For 500 ball screws a year we need the nut that holds the screw in its thrust bearing. The journal is threaded M10 x 1 for 10 mm and continues as an 8 mm drive stub. The nut presses on the bearing's inner ring, 15 mm outside, and must not touch the outer ring, which stands still. It sits in a 22 mm hole, where a tubular socket has to reach over it. Pull on the screw peaks at 1,029 N, the torque reverses at every stroke, and the speed is 3,000 rpm.

Hexagon bar of 14 mm already has the spanner flats, so the nut is only turned, tapped and parted off. Its corners measure 16.2 mm, which leaves 2.9 mm all round in the 22 mm hole for the wall of a socket.

The bearing side is a round nose, 13.8 mm across and 1 mm long. It lies within the 15 mm inner ring, so nothing rubs on the fixed ring, and a cone leads from it back to the hexagon. The nut is 8 mm long, which gives eight turns of thread; the peak pull is small for that. Reversing torque could still work it loose, so the thread is set with locking compound rather than with a second nut, for which the journal has no room.

The part in CadQuery (millimetres):

```python
"""Locknut 32. Cut from hexagon bar; its round nose bears on the inner ring alone."""

import math

import cadquery as cq

LOCKNUT_L = 8

journal_d, spacer_d = 10, 14

nose, corners = spacer_d - 0.2, 1.2 * spacer_d

turned = (
    cq.Workplane("XZ")
    .polyline(
        [
            (journal_d / 2, 0),
            (nose / 2, 0),
            (nose / 2, 1),
            (corners / 2, 2),
            (corners / 2, LOCKNUT_L - 1),
            (nose / 2, LOCKNUT_L),
            (journal_d / 2, LOCKNUT_L),
        ]
    )
    .close()
    .revolve(360, (0, 0), (0, 1))
)

nut = (
    cq.Workplane("XY")
    .polygon(6, spacer_d / math.cos(math.pi / 6))
    .extrude(LOCKNUT_L)
    .intersect(turned)
)

result = nut
```
